A servo motor turns a robot's forearm through one pair of spur gears and a reducer, and we need the gear on the motor's shaft. The shaft is 19 mm across and 55 mm long, with a 6 mm key standing 2.5 mm proud and an M6 thread in its end. The mating gear has 44 teeth, module 2, 20 degrees, 80 mm away. Its 16 mm face runs from 5 mm beyond the shaft's end to 11 mm back from it. Motor and gear go in together through an 80 mm opening. Torque reaches 4 N m when the brake closes, speed about 3060 rpm, in grease. 300 a year.

At 80 mm centres the mate's 44 teeth leave 36 for this gear. Its 76 mm tip circle still passes the 80 mm opening. The teeth are 18 mm wide and overlap the mate by 1 mm at each end. The load is light, 4 N m / 0.036 m = 111 N, so wear decides: 16MnCr5, hobbed and case-hardened, with a ground bore.

Because the mesh reaches past the shaft's end, the bore is blind. A 6 mm floor bears on the shaft, and an M6 screw through it draws the gear home and fixes its position. Behind the teeth a 36 mm hub lengthens the bore to 36 mm.

A keyway in a blind bore needs somewhere for the slotting tool to run out. A relief 25.5 mm across and 4.15 mm long at the floor gives it that, just deeper than the keyway.

CAD program (FreeCAD, mm):

```python
"""Roll pinion. z = 0 is its toothed end face, 6 mm beyond the shaft's end, and z points toward the motor."""

import math
import FreeCAD as App
import Part
from FreeCAD import Vector


class Motor:
    """An AC servo motor with brake and encoder. Pairs are (diameter, length); key is (width, height over the shaft)."""

    def __init__(self, shaft, key):
        self.shaft, self.key = shaft, key


class Gear:
    def __init__(self, module, teeth, low, high, tip, shift=0):
        self.module, self.teeth = module, teeth
        self.low, self.high = low, high
        self.tip, self.shift = tip, shift


def polar(radius, angle):
    return radius * math.cos(math.radians(angle)), radius * math.sin(math.radians(angle))


CLEAR = {3: 3.4, 4: 4.5, 5: 5.5, 6: 6.6, 8: 9, 10: 11, 12: 13.5}
LEAD_IN = 0.5
PRESSURE_ANGLE, BACKLASH = 20, 0.12
MOTOR_110 = Motor(shaft=(19, 55), key=(6, 2.5))
ROLL_PINION = Gear(2, 36, 0, 18, 76)
ROLL_PINION_FLOOR = 6
ROLL_PINION_TOP = 42
ROLL_PINION_RELIEF = (25.5, 4.15)
ROLL_PINION_TURNED = (
    [(ROLL_PINION.tip, 0, ROLL_PINION.high), (36, ROLL_PINION.high, ROLL_PINION_TOP)],
    [(CLEAR[6], 0, ROLL_PINION_FLOOR), (MOTOR_110.shaft[0], ROLL_PINION_FLOOR, ROLL_PINION_TOP)],
)
KEY_PLAY = 0.3  # over a key. Its flanks bear: DIN 6885, the key h9 in a keyway JS9


def spin(points):
    """Revolves (radius, height) points about the z axis."""
    spots = [Vector(r, 0, z) for r, z in points]
    return Part.Face(Part.makePolygon(spots + spots[:1])).revolve(Vector(0, 0, 0), Vector(0, 0, 1), 360)


def stepped(steps, inside=False):
    """The (radius, z) line of turned steps, their outer corners chamfered."""
    way, points = (-1 if inside else 1), []
    for k, (d, low, high) in enumerate(steps):
        edge = min(LEAD_IN, (high - low) / 4)
        open_low = k == 0 or way * (d - steps[k - 1][0]) > 0
        open_high = k == len(steps) - 1 or way * (d - steps[k + 1][0]) > 0
        points += [(d / 2 - way * edge, low), (d / 2, low + edge)] if open_low else [(d / 2, low)]
        points += [(d / 2, high - edge), (d / 2 - way * edge, high)] if open_high else [(d / 2, high)]
    return points


def keyway_top(bore_d, key):
    return bore_d / 2 + key[1] + KEY_PLAY


def keyway(bore_d, key, low, high):
    return Part.makeBox(keyway_top(bore_d, key), key[0], high - low, Vector(0, -key[0] / 2, low))


def tooth_gaps(gear):
    """Involute gaps, with a tooth on +x."""
    pitch_r, angle = gear.module * gear.teeth / 2, math.radians(PRESSURE_ANGLE)
    base_r = pitch_r * math.cos(angle)
    root_r = pitch_r + gear.module * (gear.shift - 1.25)
    out_r = gear.tip / 2 + 0.3

    def involute(r):
        a = math.acos(min(base_r / r, 1))
        return math.tan(a) - a

    half_gap = (math.pi * gear.module / 2 - 2 * gear.shift * gear.module * math.tan(angle) + BACKLASH) / (2 * pitch_r) - involute(pitch_r)

    def flank(r, side):
        x, y = polar(r, side * math.degrees(half_gap + involute(r)))
        return Vector(x, y, gear.low)

    radii = (root_r, (root_r + out_r) / 2, out_r)
    left, right = ([flank(r, side) for r in radii] for side in (1, -1))
    wire = Part.Wire([
        Part.Arc(*left).toShape(),
        Part.LineSegment(left[2], right[2]).toShape(),
        Part.Arc(*right[::-1]).toShape(),
        Part.LineSegment(right[0], left[0]).toShape(),
    ])
    gap = Part.Face(wire).extrude(Vector(0, 0, gear.high - gear.low))
    return [gap.rotated(Vector(0, 0, 0), Vector(0, 0, 1), (k + 0.5) * 360 / gear.teeth) for k in range(gear.teeth)]


def drawn_pinion(sizes, gear, key, relief):
    """Drawn on to the end of its motor's shaft by a screw. Its DIN 6885 keyway runs out in a relief at the bore's floor."""
    outside, bores = sizes
    (hole_d, low, floor), (bore_d, _, top) = bores
    body = spin([*stepped(outside), *stepped(bores, True)[:-4:-1], (hole_d / 2, floor), (hole_d / 2, low)])
    # The seam of the turned faces lies in a tooth gap and in the keyway
    body = body.rotated(Vector(0, 0, 0), Vector(0, 0, 1), 180 / gear.teeth)
    body = body.cut(Part.makeCylinder(relief[0] / 2, relief[1], Vector(0, 0, floor)))
    body = body.cut(keyway(bore_d, key, floor + relief[1], top))
    return body.cut(tooth_gaps(gear)).removeSplitter()


pinion = drawn_pinion(ROLL_PINION_TURNED, ROLL_PINION, MOTOR_110.key, ROLL_PINION_RELIEF)

result = pinion
Part.show(result)
```
